We need the upper half of a robot arm's foot, five a year. Heights are from the mounting face, on the arm's axis.

Below sits a round base, 92 mm across, top at 40, with a 68 mm bore to centre on. Four M6 screws rise through it on an 80 mm circle at 45°, ending at 50. From above comes the first joint's housing: 82.96 mm across, down to 138, with an 88 mm flange that rests at 154. Six countersunk M3 screws hold it radially at 148.5, at 45, 90, 135, 225, 270 and 315°. Its electronics hang below, within 68 mm. A cover band, bore 88.3 and outside 91.3, grips from 154 down to 141.4 and should lie flush. A power socket, thread M20 × 1.5, collar 26 mm with O-ring, points to 90° at height 80.

The joint tips it with 70 N m and twists it with 85. Rain and dust.

Strength is easy here. Even the thin top lip, 88.6/83 mm, bends at only about 5 MPa from 70 N m, so the interfaces set the walls. I turn it from 6061-T6, mill one flat, and paint it with the fits masked.

At the bottom the bore narrows to 64 mm. That gives the M6 threads 3 mm of metal outside and 5 inside, and a 3 mm long spigot centres the tube in the base.

The socket's O-ring needs a flat face, so I mill one 43.5 mm from the axis and 30 mm high. The bore behind it is 75 mm, which leaves a 6 mm wall for the M20 thread.

Above, the bore opens to 83 mm and runs well past the housing, so only its flange seats. The outside steps down to 88.6 mm over the top 13 mm. The band lies there just under the 92 mm skin and hides the screws. Their countersinks leave about 1 mm of straight hole.

The O-ring keeps rain out only at the socket. Between bare metal, water would creep in at the seams at 40 and 154 and through the six M3 holes, and the spigot would lead it down into the base. So I mask both end faces and the M3 countersinks from the paint too, and at assembly they get a thin, unbroken film of anaerobic flange sealant. At 40 it also runs round each M6 hole, since those are open from below. Whatever is opened later is cleaned and sealed afresh.

CAD program (FreeCAD, mm):

```python
"""Foot tube."""

import FreeCAD as App
import Part
from FreeCAD import Vector
from math import cos, dist, radians, sin, tan

FOOT_H = 156
LARGE_R, LARGE_LIP = 46, 15
MOUTH_GAP = 2
SEAT_IN = 4.5
LIP_IN = 1.7
LIP_SCREW_Z, LIP_SCREWS = 7.5, (45, 90, 135, 225, 270, 315)
SOCKET_H = 40
FOOT_BORE = 68
FOOT_PCD = 80
FOOT_PLUG_Z = 80
PLUG_THREAD = 20
PLUG_FACE = 43.5
PLUG_FLAT = 30
PLUG_WALL = 6
PITCH = {2.5: 0.45, 3: 0.5, 4: 0.7, 5: 0.8, 6: 1, 8: 1.25, 10: 1.5, 12: 1.75}
GLAND_PITCH = 1.5  # EN 60423
CLEAR = {2.5: 2.9, 3: 3.4, 4: 4.5, 5: 5.5, 6: 6.6, 8: 9}  # ISO 273
UP = Vector(0, 0, 1)


def polar(r, angle, z=0):
    return Vector(r * cos(radians(angle)), r * sin(radians(angle)), z)


def around(count, first=0):
    return [first + 360 * k / count for k in range(count)]


def chamfered(section):
    """The corners (r, z) of a turned section; a third number chamfers that corner."""
    corners = []
    for before, corner, after in zip(section[-1:] + section[:-1], section, section[1:] + section[:1]):
        if len(corner) == 2:
            corners.append(corner)
            continue
        for other in (before, after):
            share = corner[2] / dist(corner[:2], other[:2])
            corners.append(tuple(a + share * (b - a) for a, b in zip(corner[:2], other[:2])))
    return corners


def turned(section):
    """Revolves a section about z."""
    points = [Vector(r, 0, z) for r, z in chamfered(section)]
    face = Part.Face(Part.makePolygon(points + points[:1]))
    return face.revolve(Vector(0, 0, 0), UP, 360)


def block(x0, x1, y0, y1, z0, z1):
    return Part.makeBox(x1 - x0, y1 - y0, z1 - z0, Vector(x0, y0, z0))


def drilled(at, along, d, depth, **more):
    return {"at": at, "along": along, "d": d, "depth": depth, **more}


def tapped(at, along, size, depth, pitch=None):
    pitch = pitch or PITCH[size]
    return drilled(at, along, round(size - pitch, 1 if size > 10 else 2), depth + 2 * pitch, tap=size, tap_depth=depth)


def drill(part, holes):
    """Cuts holes with their drill points, threads and countersinks."""
    tools = []
    for hole in holes:
        r, wide, depth = hole["d"] / 2, hole.get("tap", hole["d"]) / 2, hole["depth"]
        mouth = hole.get("countersink", 0) / 2 or wide
        corners = [(0, -1), (mouth, -1)] + ([(mouth, 0), (wide, mouth - wide)] if mouth > wide else [])
        corners += [(wide, hole["tap_depth"]), (r, hole["tap_depth"])] if wide > r else []
        corners += [(r, depth), (0, depth + r / tan(radians(59)))]
        tool = turned(corners)
        tool.Placement = App.Placement(hole["at"], App.Rotation(UP, hole["along"]))
        tools.append(tool)
    return part.cut(tools)


FOOT_BOLTS = [polar(FOOT_PCD / 2, a, SOCKET_H) for a in around(4, 45)]


def mouth_holes():
    """The countersunk holes in a link's lip."""
    return [drilled(polar(LARGE_R - LIP_IN, a, FOOT_H - LIP_SCREW_Z), polar(-1, a), CLEAR[3], 4, countersink=7.1)
            for a in LIP_SCREWS]


# Both end faces and the M3 countersinks stay free of paint, for flange sealant
FOOT_TUBE_SECTION = [(FOOT_BORE / 2 - 2, SOCKET_H - 3), (FOOT_BORE / 2 - 0.03, SOCKET_H - 3, 0.5), (FOOT_BORE / 2 - 0.03, SOCKET_H), (LARGE_R, SOCKET_H, 0.3),
                     (LARGE_R, FOOT_H - LARGE_LIP), (LARGE_R - LIP_IN, FOOT_H - LARGE_LIP), (LARGE_R - LIP_IN, FOOT_H - MOUTH_GAP),
                     (LARGE_R - SEAT_IN, FOOT_H - MOUTH_GAP, 0.5), (LARGE_R - SEAT_IN, FOOT_PLUG_Z + 18), (PLUG_FACE - PLUG_WALL, FOOT_PLUG_Z + 14),
                     (PLUG_FACE - PLUG_WALL, SOCKET_H + 17), (FOOT_BORE / 2 - 2, SOCKET_H + 17)]
FOOT_TUBE_HOLES = [*mouth_holes(), *[tapped(at, UP, 6, 12) for at in FOOT_BOLTS],
                   tapped(Vector(0, PLUG_FACE, FOOT_PLUG_Z), Vector(0, -1, 0), PLUG_THREAD, 10, GLAND_PITCH)]

tube = turned(FOOT_TUBE_SECTION)
tube = tube.cut(block(-LARGE_R, LARGE_R, PLUG_FACE, LARGE_R + 1, FOOT_PLUG_Z - PLUG_FLAT / 2, FOOT_PLUG_Z + PLUG_FLAT / 2))  # the seat of the socket's O-ring
tube = drill(tube, FOOT_TUBE_HOLES)

result = tube
Part.show(result)
```
